This shaft carries the cam of an indexing gearbox and passes drive on to the next machine unit. From the cam's middle: the cam's hub runs from -30 to +30, bore 42 mm, keyway 12 wide and 3.3 deep, and must be clamped endwise; taper bearings of 30 mm bore have their inner rings' backs at ±45 and fronts at ±61; seal lips for a 30 mm shaft run between 77 and 84 on both sides; customers' hubs, 25 mm bore with 8 mm DIN 6885 keys, sit from 95 to 145 on both sides. The shaft goes in from the negative side through a 75 mm bore, with the cam already in place. It passes 235 N m, while a chain pulls 3.4 kN sideways at 120. It runs at 60 rpm in oil; 600 a year.

The keyed ends are weakest. At the inner end of a keyway, 20 mm from the chain's pull, a 21 mm core sees 129 MPa of shear and 75 MPa of bending, about 236 MPa combined. 42CrMo4 carries that, and nitriding hardens the seal tracks.

The shaft enters from one side, so it has one fixed collar, 52 across, at -30. On the other side an M40 x 1.5 thread takes a locknut, with a slot for its washer's tab. The thread passes the cam's bore freely. The cam seat is 41.99 mm, 0.01 under the bore.

Bearing seats are 30.02 mm for a press fit, against 38 mm shoulders with 0.8 mm fillets. The seal tracks are 29.9 mm, so bearings slide over them without scoring, and each tapers to 28 mm over 3 mm to lead the lip on.

It is turned, its keyways are milled, and after nitriding the seats are ground on centres, so that all run true together.

CAD program (CadQuery, mm):

```python
"""Input shaft. The locknut clamps the cam against the collar."""

import cadquery as cq

EDGE, BREAK, SHOULDER_R = 1, 0.5, 0.8  # chamfers, and the fillet at a loaded shoulder
TIGHT = 0.02
PUSH = 0.01
TRACK_UNDER = 0.1  # seal tracks are h11, so that a cone passes without scoring them
SMALL_BORE, SMALL_WIDTH = 30, 17.25  # 30206
SEAL_TRACK = SMALL_BORE - TRACK_UNDER
KM8_D, KM8_TAB = 40, 6
TAB_DEPTH = 3
RELIEF_W = 2.65
RELIEF_DEPTH = 1.2
CAM_KEY_WIDTH, CAM_KEY_LENGTH, CAM_KEY_SHAFT = 12, 45, 5
CAM_L = 60
CAM_BORE = 42
SHAFT_D, SHAFT_NOSE = 25, 28
SHAFT_L, SHOULDER_Y, LEAD_IN = 50, 95, 3
END_KEY_WIDTH, END_KEY_LENGTH, END_KEY_SHAFT = 8, 45, 4  # DIN 6885 keyway, open at the shaft's end
SHAFT_END = SHOULDER_Y + SHAFT_L
CAM_COLLAR, CAM_SEAT_Y, NUT_THREAD_Y, CONE_Y, CONE_SHOULDER = 52, 26, 42, 45, 38
TAB_SLOT_Y, CUP_Y = CAM_SEAT_Y + BREAK, CONE_Y + SMALL_WIDTH
SHAFT_HALF = [(CONE_SHOULDER, NUT_THREAD_Y), (CONE_SHOULDER, CONE_Y), (SMALL_BORE + TIGHT, CONE_Y, -SHOULDER_R),
              (SMALL_BORE + TIGHT, CUP_Y), (SEAL_TRACK, CUP_Y + 1), (SEAL_TRACK, SHOULDER_Y - LEAD_IN),
              (SHAFT_NOSE, SHOULDER_Y), (SHAFT_D, SHOULDER_Y, -SHOULDER_R), (SHAFT_D, SHAFT_END, EDGE), (0, SHAFT_END)]
SHAFT_MIDDLE = [(CONE_SHOULDER, 4 - NUT_THREAD_Y, -SHOULDER_R), (CAM_COLLAR, 4 - NUT_THREAD_Y, BREAK), (CAM_COLLAR, -CAM_L / 2, BREAK),
                (CAM_BORE - PUSH, -CAM_L / 2, -SHOULDER_R), (CAM_BORE - PUSH, CAM_SEAT_Y, BREAK), (KM8_D, CAM_SEAT_Y), (KM8_D, NUT_THREAD_Y - EDGE)]


def half_section(rows):
    """The half section of a turned piece, with its chamfers and fillets."""
    points = [(row[0] / 2, row[1]) for row in rows]
    sketch = cq.Sketch().polygon(points + points[:1])
    for d, z, size in (row for row in rows if len(row) == 3):
        sketch.reset().vertices(cq.selectors.NearestToPointSelector((d / 2, z, 0)))
        if size > 0:
            sketch.chamfer(size)
        else:
            sketch.fillet(-size)
    return sketch.reset()


def mirrored(rows):
    return [(d, -z, *rest) for d, z, *rest in reversed(rows)]


def keyseat(d, start, end, width, depth):
    """A round-ended slot along the +X side of a shaft."""
    return (
        cq.Workplane("YZ", origin=(d / 2 - depth, 0, (start + end) / 2))
        .slot2D(abs(end - start), width, 90)
        .extrude(depth + 1)
        .faces("<X")
        .edges()
        .fillet(BREAK)
    )


drive_keyway = keyseat(SHAFT_D, SHAFT_END - END_KEY_LENGTH, SHAFT_END + END_KEY_WIDTH, END_KEY_WIDTH, END_KEY_SHAFT)
relief = (
    cq.Workplane("XY", origin=(0, 0, CAM_SEAT_Y))
    .circle((KM8_D + BREAK) / 2)
    .circle(KM8_D / 2 - RELIEF_DEPTH)
    .extrude(RELIEF_W)
)
shaft = (
    cq.Workplane("XZ")
    .placeSketch(half_section(mirrored(SHAFT_HALF) + SHAFT_MIDDLE + SHAFT_HALF))
    .revolve(360, (0, 0, 0), (0, 1, 0))
    .cut(relief)
    .cut(keyseat(KM8_D, TAB_SLOT_Y, CUP_Y, KM8_TAB + 1, TAB_DEPTH))
    .cut(drive_keyway)
    .cut(drive_keyway.mirror("XY"))
    .cut(keyseat(CAM_BORE, -CAM_KEY_LENGTH / 2, CAM_KEY_LENGTH / 2, CAM_KEY_WIDTH, CAM_KEY_SHAFT))
)

result = shaft
```
